This underframe of a small toy car later stands on its tail as a robot's torso. Measure from the ground midway between the side hinges, y toward the tail, z up. Two 14 mm wheels turn at y = 15.9, z = 7. Upright 1.5 mm hinge pins stand at x = ±22, y = 0; another lies across at y = 0, z = 3.9, and the pan on it, the chest, swings 180° to rest at z = 3.0. A body shell meets the frame at z = 10.6, with 4 mm posts at x = ±12.1, y = 7.0 and 24.6. From behind, a nose 16 wide and 8.3 high (from z = 7.3), bevelled over its first 1.7 mm to a face 13 wide, seats at y = 28.4, up to 2.5 mm off line, drawn by two 5 × 5 mm magnets at x = ±3.8, z = 11.7. A rocker with 2.2 mm trunnions, the hook, pivots at y = 13.3, z = 22.8. The nose pushes a slider 1.6 mm thick, the trigger, 1.7 mm forward through the socket's back at z = 11.6 to 13.9; it tips the rocker against a 3 mm coil spring lying at z = 9.7. A rib in the socket must push the nose's latch in by 1.4 mm, at z = 7.8 to 10.2. The head's neck, 5 mm wide, stands in the front wall from z = 12.0 up. Springs give 5.3 N·mm; expect drops. Yearly need: 100,000.

So many interfaces in one frame call for a moulding, and ABS takes the drops. The underside faces the cavity; side slides form the wheel stubs and the cross pin's bores, and a rear slide the socket. Walls are 1.3 mm, but thinner at the socket's mouth and thicker in its sides behind that.

The socket is 16.4 mm wide at its back, 0.2 a side round the nose, and opens to 18.7 at the mouth to gather a nose that comes off line. In a sleeve 19.8 mm wide outside, its side walls would thin to 0.4 mm at the mouth, too weak a lip for off-line noses and drops. So the sleeve is 21.0 mm wide, which leaves 1.0 mm there. The price is sides 2.3 mm thick at the back, which may sink a little. The designers of the body shell and of the other car's legs and shell are asked to widen their openings round the sleeve by 0.6 mm a side; without that it fouls them. The magnets drop into pockets behind a wall of about 1 mm.

The cross pin's barrels have a radius of 2.2 mm and stay round up to the pin's height, so the pan's floor can swing past them; their gussets start above it. A rib under the floor ends at z = 3.0, where the open pan lands.

Two posts carry the rocker in seats open at the top, with 0.1 mm of play round the trunnions, so it drops in. Collars bored 4.08 mm locate the body's posts and take side load off the screws.

The part in CadQuery (millimetres):

```python
"""Chassis."""

import math
import cadquery as cq

WALL = 1.3
DRAFT = 1.0
RIB_DRAFT = 0.6
GAP = 0.3
PIN_D = 1.5
PIN_GRIP = 0.015
PILOT_D = 1.6
SCREW_HOLE_D = 2.3
BOSS_D = 4.0
SINK_D = 4.3
SINK_DEPTH = 1.9
COLLAR_D, COLLAR_H, SPIGOT_PLAY, LEAD_IN = 6.4, 1.2, 0.08, 0.4  # each screw boss is a spigot in a collar of the other shell
MAGNET_D = 5.0
SOCKET_MAGNET_H = 5.0
MAGNET_X = 3.8
MAGNET_Z = 11.7
MAGNET_SKIN = 0.95
MAGNET_PLAY = 0.2
POCKET_R = (MAGNET_D + MAGNET_PLAY) / 2
SLIDER_T, SLIDER_PLAY, BARB_PLAY = 1.6, 0.2, 0.1
STROKE = 1.7
LATCH_PUSH = 1.4
WHEEL_D = 14.0
WHEEL_W = 5.3
DISH_DEPTH = 1.4
STUB_D = 4.0
WHEEL_PLAY = 0.25
AXLE_Z, ARCH_R = WHEEL_D / 2, 8.3
STUB_LENGTH = WHEEL_W - DISH_DEPTH + 2 * WHEEL_PLAY
HINGE_SPRING = dict(wire=0.35, radius=2.275, turns=7.5, legs=(5, 5), wound=235)
LEG_SEAT = HINGE_SPRING["radius"] + HINGE_SPRING["wire"] / 2
RETURN_SPRING = dict(wire=0.2, outer=3.0, active_coils=7, free_length=8.4, fitted_length=6.8)
FLOOR = 4.8
SEAM = 10.6
REAR_AXLE = 15.9
WELL_X = 16.6
FLANK_X = 20.6
TAIL = 29.7
FRONT_WALL_X, FRONT_WALL_TOP = 17.0, 18.8
SCREWS_A = [(12.1, 7.0), (12.1, 24.6)]
CHASSIS_PLAN = [(20, -2), (FLANK_X, REAR_AXLE - ARCH_R), (WELL_X, REAR_AXLE - ARCH_R), (WELL_X, REAR_AXLE + ARCH_R),
                (20.2, REAR_AXLE + ARCH_R), (19.4, TAIL - 0.3, 3.8), (0, TAIL + 0.3, 60)]
FLANK_HINGE_X = 22.0
KNUCKLE_R = 2.5
KNUCKLE_FOOT = 6.0
KNUCKLE_END = 3.3
CHEST_Z, CHEST_R, CHEST_LUG_X, CHEST_BARREL_X = 3.9, 2.2, 6.2, 10.6
SOCKET_Y, SOCKET_X, SOCKET_Z, SOCKET_WALL = (28.4, 34.0), 8.2, (7.1, 15.8), 1.3
THROAT_X = 8.5
THROAT_Y = 32.2
MOUTH_X = 9.4
SOCKET_OUT_X = 10.5  # leaves the socket's sides 1.0 thick at the mouth
MAGNET_Y = (SOCKET_Y[0] - MAGNET_SKIN - 0.1 - SOCKET_MAGNET_H, SOCKET_Y[0] - MAGNET_SKIN - 0.1)
HOOK_NOSE = 10.55
TRIGGER_HEEL = 20.8
FINGER_Z = (11.6, 13.9)
HOOK_Y = 13.3
HOOK_Z = 22.8
TRUNNION_D = 2.2
RETURN_Z, RETURN_SHOULDER = 9.7, HOOK_NOSE + 0.2
NECK_X, NECK_Z = 2.5, (12.0, 19.5)
LATCH_Z = (7.8, 10.2)


def spot(axis, u, v, w):
    return {"x": cq.Vector(w, u, v), "y": cq.Vector(u, w, v), "z": cq.Vector(u, v, w)}[axis]


def whole(half):
    return [*half, *((-p[0], *p[1:]) for p in reversed(half) if p[0])]


def rect(u0, u1, v0, v1, r=0):
    return [(u0, v0, r), (u1, v0, r), (u1, v1, r), (u0, v1, r)]


def both(part):
    return part.mirror("YZ", union=True)


def outline(axis, w, points, inset=0.0):
    """A closed outline across an axis, with its corner radii, moved inward by inset."""
    spots = [cq.Vector(p[0], p[1], 0) for p in points]
    sense = math.copysign(1, sum(a.cross(b).z for a, b in zip(spots, spots[1:] + spots[:1])))
    corners = []
    for k, p in enumerate(points):
        come, go = (spots[k] - spots[k - 1]).normalized(), (spots[(k + 1) % len(spots)] - spots[k]).normalized()
        turn = math.atan2(come.cross(go).z, come.dot(go)) * sense
        inward = cq.Vector(-come.y - go.y, come.x + go.x, 0).normalized() * sense
        tip = spots[k] + inward * (inset / math.cos(turn / 2))
        r = max(p[2] - math.copysign(1, turn) * inset, 0.15) if p[2:] and p[2] else 0
        run, crest = r * abs(math.tan(turn / 2)), math.copysign(r / math.cos(turn / 2) - r, turn)
        corners.append([spot(axis, q.x, q.y, w) for q in (tip - come * run, tip + inward * crest, tip + go * run)])
    edges = []
    for (a, b, c), following in zip(corners, corners[1:] + corners[:1]):
        if (c - a).Length > 1e-6:
            edges.append(cq.Edge.makeThreePointArc(a, b, c))
        if (following[0] - c).Length > 1e-6:
            edges.append(cq.Edge.makeLine(c, following[0]))
    return cq.Wire.assembleEdges(edges)


def lean(height, draft=DRAFT):
    return abs(height) * math.tan(math.radians(draft))


def tiers(axis, points, levels, inset=0.0):
    return cq.Workplane(obj=cq.Solid.makeLoft([outline(axis, w, points, inset + step) for w, step in levels], True))


def pad(axis, points, start, end, draft=DRAFT, inset=0.0):
    """An extrusion that narrows from start to end by its draft."""
    if not draft:
        return cq.Workplane(obj=cq.Solid.extrudeLinear(outline(axis, start, points, inset), [], spot(axis, 0, 0, end - start)))
    return tiers(axis, points, [(start, 0), (end, lean(end - start, draft))], inset)


def block(x, y, z, draft=DRAFT):
    """A box of three spans that narrows from the first z to the second."""
    width, depth, height = x[1] - x[0], y[1] - y[0], z[1] - z[0]
    step = lean(height, draft)
    return (
        cq.Workplane("XY", origin=((x[0] + x[1]) / 2, (y[0] + y[1]) / 2, z[0]))
        .rect(width, depth)
        .workplane(offset=height)
        .rect(width - 2 * step, depth - 2 * step)
        .loft(ruled=True)
    )


def rod(axis, u, v, d, start, end, draft=0.0):
    at, way = spot(axis, u, v, start), spot(axis, 0, 0, end - start)
    if not draft:
        return cq.Workplane(obj=cq.Solid.makeCylinder(d / 2, abs(end - start), at, way))
    return cq.Workplane(obj=cq.Solid.makeCone(d / 2, d / 2 - lean(end - start, draft), abs(end - start), at, way))


def across(half):
    return -half, half


def stub(y, well_x):
    return rod("x", y, AXLE_Z, STUB_D + 0.1, well_x - 0.6, well_x + STUB_LENGTH, RIB_DRAFT)


def stub_pilot(y, well_x):
    return rod("x", y, AXLE_Z, PILOT_D, well_x - WALL - 0.4, well_x + STUB_LENGTH + 1)


def sink(x, y, face):
    return rod("z", x, y, SINK_D + 0.1, face - 1, face + SINK_DEPTH, DRAFT)


def bore_mouth(x, y, d, face, way):
    """The lead-in of an upright bore that opens on face, upward (1) or downward (-1)."""
    return rod("z", x, y, d - 0.1, face - way * (LEAD_IN + 0.05), face + way * 0.1, -40)


def collar(x, y, foot, seat):
    """A boss whose rim locates the other shell's screw boss, which stands on seat."""
    d = BOSS_D + SPIGOT_PLAY
    return (
        rod("z", x, y, COLLAR_D, foot, seat + COLLAR_H, DRAFT)
        .cut(rod("z", x, y, d, seat, seat + 2 * COLLAR_H, -RIB_DRAFT))
        .cut(bore_mouth(x, y, d, seat + COLLAR_H, 1))
    )


def sink_boss(x, y, face):
    return collar(x, y, face + 0.5, face + SINK_DEPTH + WALL)


def screw_hole(x, y, face):
    return rod("z", x, y, SCREW_HOLE_D, face - 1, face + SINK_DEPTH + WALL + 0.5)


def knuckle_plan(end):
    # A gusset behind the knuckle takes its load into the flank
    out, inside = FLANK_HINGE_X + KNUCKLE_R, FLANK_HINGE_X - KNUCKLE_R
    return [(18.6, end - 1.5), (inside, end - 2), (inside, -KNUCKLE_R, KNUCKLE_R), (out, -KNUCKLE_R, KNUCKLE_R), (out, end, 0.4), (FLANK_HINGE_X + 0.3, end), (18.6, end + 3.7)]


def flank_pin_hole(start, end):
    return rod("z", FLANK_HINGE_X, 0, PIN_D - PIN_GRIP, start, end)


def chassis_front():
    """What lies ahead of the front wall."""
    return block(across(24), (-9, LEG_SEAT - 0.03), (FLOOR - 0.5, 25), -RIB_DRAFT)


def socket():
    """Floor and roof carry the torso. The sides open to a funnel, which takes a nose that comes 2.8 aside."""
    (back, mouth), (low, high) = SOCKET_Y, SOCKET_Z
    rows = [(back, SOCKET_X, 0), (THROAT_Y, THROAT_X, 0.05), (mouth + 0.1, MOUTH_X, LEAD_IN)]
    wires = [outline("y", y, rect(*across(half), low - flare, high + flare, 0.3)) for y, half, flare in rows]
    return cq.Workplane(obj=cq.Solid.makeLoft(wires, True))


def magnet_cores():
    return both(block((MAGNET_X - POCKET_R, MAGNET_X + POCKET_R), MAGNET_Y, (FLOOR - 1, MAGNET_Z - 3.8)))


def chest_pin_hole():
    return rod("x", 0, CHEST_Z, PIN_D - PIN_GRIP, CHEST_LUG_X, CHEST_BARREL_X + 1)


top, channel, r = FLOOR + WALL, SLIDER_T / 2 + SLIDER_PLAY, CHEST_R
# The barrels are round up to the pin's height, so that the chest's floor swings clear of them; their gussets begin above it
barrel = [(-r, CHEST_Z - r, r), (r, CHEST_Z - r, r), (r, CHEST_Z), (r + 0.9, FLOOR + 0.3), (r + 0.9, CHEST_Z + r), (-r, CHEST_Z + r, r)]
housing = (TRIGGER_HEEL + 0.05, SOCKET_Y[0])

chassis = pad("z", whole(CHASSIS_PLAN), SEAM, FLOOR).cut(pad("z", whole(CHASSIS_PLAN), SEAM + 1, top, inset=WALL))

# Front wall with the neck's slot, and the plates behind the wheels
wall = whole([(19.5, FLOOR + 0.4), (19.5, SEAM), (FRONT_WALL_X + 1.3, SEAM), (FRONT_WALL_X, FRONT_WALL_TOP)])
chassis = (
    chassis
    .union(pad("y", wall, 0, 6, 0).intersect(block(across(24), (0, LEG_SEAT + WALL + 0.05), (FLOOR, 25), RIB_DRAFT)))
    .cut(chassis_front())
    .cut(block(across(NECK_X + 0.1), (0, 8), (NECK_Z[0], 25), -RIB_DRAFT))
    .union(both(block((WELL_X - WALL + 0.05, WELL_X - 0.05), (REAR_AXLE - ARCH_R, REAR_AXLE + 5), (SEAM - 1, AXLE_Z + ARCH_R + 0.5))))
)

# Hinge knuckles and wheel stubs
chassis = (
    chassis
    .union(both(pad("z", knuckle_plan(KNUCKLE_END), SEAM, KNUCKLE_FOOT)))
    .union(both(stub(REAR_AXLE, WELL_X)))
    .union(both(pad("x", barrel, CHEST_LUG_X + GAP, CHEST_BARREL_X, 0)))
    .cut(both(flank_pin_hole(0, SEAM + 1)))
    .cut(both(chest_pin_hole()))
    .cut(both(stub_pilot(REAR_AXLE, WELL_X)))
)

# Rib on which the open chest stops
chassis = chassis.union(block(across(6), (20, 20 + WALL), (FLOOR + 0.5, 2 * CHEST_Z - FLOOR)))

# Socket with its pusher rib, and the pockets of the magnets
sleeve = rect(*across(SOCKET_OUT_X), SOCKET_Z[0] - SOCKET_WALL - 0.1, SOCKET_Z[1] + SOCKET_WALL)
pusher = SOCKET_Y[0] + LATCH_PUSH + GAP
divider = block(across(MAGNET_X - POCKET_R), housing, (MAGNET_Z - POCKET_R, FINGER_Z[0] - GAP), RIB_DRAFT)
pocket = block(across(MAGNET_X + POCKET_R), (MAGNET_Y[0] - MAGNET_PLAY, MAGNET_Y[1]), (MAGNET_Z - MAGNET_D / 2, 20), -RIB_DRAFT)
chassis = (
    chassis
    .union(block(across(SOCKET_X + 0.2), housing, (FLOOR + 0.5, MAGNET_Z + 3.2), RIB_DRAFT))
    .union(pad("y", sleeve, housing[1] - 2, SOCKET_Y[1]).intersect(block(across(12), (housing[1] - WALL, 40), (FLOOR, 20), RIB_DRAFT)))
    .cut(socket())
    .union(tiers("y", rect(*across(SLIDER_T / 2 - 0.05), SOCKET_Z[0] - 0.7, LATCH_Z[1] - 0.1),
                 [(SOCKET_Y[0] - 0.5, 0), (pusher - 0.5, 0.03), (pusher, GAP)]))
    .cut(pocket.cut(divider))
    .cut(block(across(channel), (housing[0] - 1, SOCKET_Y[0] + 0.05), (FINGER_Z[0] - SLIDER_PLAY, 20), -RIB_DRAFT))
    .cut(magnet_cores())
)

# Channel of the trigger, spring pocket, and the posts that bear the hook; their fronts hold the spring pressed until the hook is in
coil, post_top, seat = RETURN_SPRING["outer"] / 2, HOOK_Z + TRUNNION_D / 2, TRUNNION_D / 2 + BARB_PLAY
slot = whole([(seat, HOOK_Z - seat, seat), (seat, post_top - LEAD_IN), (seat + 2 * LEAD_IN, post_top + LEAD_IN)])
chassis = (
    chassis
    .union(both(block((channel, channel + 1.2), (HOOK_Y, housing[0] + 0.5), (top - 0.5, SEAM), RIB_DRAFT)))
    .union(both(block((coil + 0.2, coil + 1.4), (LEG_SEAT + 0.8, HOOK_NOSE + 1), (top - 0.5, RETURN_Z + coil), RIB_DRAFT)))
    .union(both(block((channel - 0.01, channel + 1.6), (RETURN_SHOULDER, 2 * HOOK_Y - RETURN_SHOULDER), (top - 0.5, post_top), RIB_DRAFT)))
    .union(block(across(2), (LEG_SEAT + 0.8, HOOK_NOSE - STROKE - 0.5), (top - 0.5, RETURN_Z - coil - 0.05), 0))
    .cut(pad("x", [(HOOK_Y + u, *rest) for u, *rest in slot], -4, 4, 0))
    .cut(pad("y", whole([(channel, post_top - 2 * LEAD_IN), (channel + 2 * LEAD_IN, post_top + LEAD_IN)]), HOOK_Y - 4, HOOK_Y + 4, 0))
)

# Screw bosses, each joined to the walls of its corner
(u, front), (_, rear), reach = *SCREWS_A, COLLAR_D / 2 - 0.7
corners = [((u - reach, WELL_X - 1), (LEG_SEAT + 1, front + reach)), ((SOCKET_X, WELL_X - 1), (rear - reach, TAIL - 1))]
for (x, y), corner in zip(SCREWS_A, corners):
    web = block(*corner, (top - 0.5, FLOOR + SINK_DEPTH + WALL), RIB_DRAFT)
    chassis = (
        chassis
        .union(both(web))
        .union(both(sink_boss(x, y, FLOOR)))
        .cut(both(sink(x, y, FLOOR)))
        .cut(both(screw_hole(x, y, FLOOR)))
    )

result = chassis
```
